- Carries a motor shaft's torque to two sliding brake discs: about 58 N m.
- Datum: shaft axis, and the shaft collar's front face, z = 0, forward positive; mm.
- Shaft: seat 48.04 across, key 8 wide with its top 27 from the axis. The hub rests on the collar; a circlip retains its front.
- Discs 1.5 thick, the farther one ending at z = 8.9. Each has 20 straight spline gaps, 5.2 wide, 62.6 across the roots and 68.6 across the tips.
- Assembly is blind: the shaft enters from behind, and a disc may lie 1.5 aside or 3° round. The hub must be in both discs while the shaft still has 17 to go, where a bearing's press fit begins.
- Room around it: 86.
- 10,000 a year.

Blind entry sets the length. The full splines must reach 8.9 + 17 = 25.9 ahead of the collar, and a pointed nose takes 2 more, so the hub is 28 long.

Over that nose each tooth narrows by 1.7 a side, to 1.6 wide, and tip and root both drop by 1.7 toward the axis. It then finds the gap in a disc that lies 1.5 aside. Behind it stand 20 splines, 5 wide, 62 across the roots and 68 across the tips, which leave 0.1 a flank for the discs to slide.

Pressing and sintering forms splines, nose and keyway in one stroke, where cutting would need an extra operation for the nose. The bore is ground to 48, 0.04 tight on the shaft, and the key backs it up. One tooth stands over the keyway, where the wall is thinnest.

CAD program (build123d, mm):

```python
"""Brake hub. Here z = 0 is the front of the nose and z runs backward, so that the end at z = 28 rests on the shaft's collar."""

import math
from build123d import *

KEY_H = 7
HUB_KEY = (8, 25, 49, 20)
HUB_L = 28
HUB_BORE = 48
SPLINES = 20
SPLINE_ROOT_D = 62
SPLINE_TIP_D = 68
SPLINE_W = 5
SPLINE_LEAD, SPLINE_LEAD_L, SPLINE_LEDGE = 1.7, 2, 0.2  # its pointed nose finds a disc that lies 1.5 aside or 3 degrees round


def level(z):
    return Plane.XY.offset(z)


def spline_outline(flank=0.0, radial=0.0, z=0):
    """Straight-sided splines, so much larger on each flank and at tip and root."""
    root = SPLINE_ROOT_D / 2 + radial
    with BuildSketch(level(z)) as outline:
        with PolarLocations(0, SPLINES // 2, 0, 180):
            Rectangle(SPLINE_TIP_D + 2 * radial, SPLINE_W + 2 * flank)
        Circle(root)
        fillet([v for v in outline.vertices() if math.hypot(v.X, v.Y) > root - 1], 0.6)
    return outline.sketch


with BuildPart() as hub:
    loft([spline_outline(-SPLINE_LEAD, -SPLINE_LEAD), spline_outline(-SPLINE_LEDGE, -SPLINE_LEDGE, SPLINE_LEAD_L)], ruled=True)
    extrude(spline_outline(z=SPLINE_LEAD_L), amount=HUB_L - SPLINE_LEAD_L)
    with BuildSketch():
        Circle(HUB_BORE / 2)
        RectangleRounded(HUB_KEY[0] + 0.04, HUB_KEY[3] + KEY_H + 0.3, 0.3, align=(Align.CENTER, Align.MIN))
    extrude(amount=HUB_L, mode=Mode.SUBTRACT)

result = hub.part
```
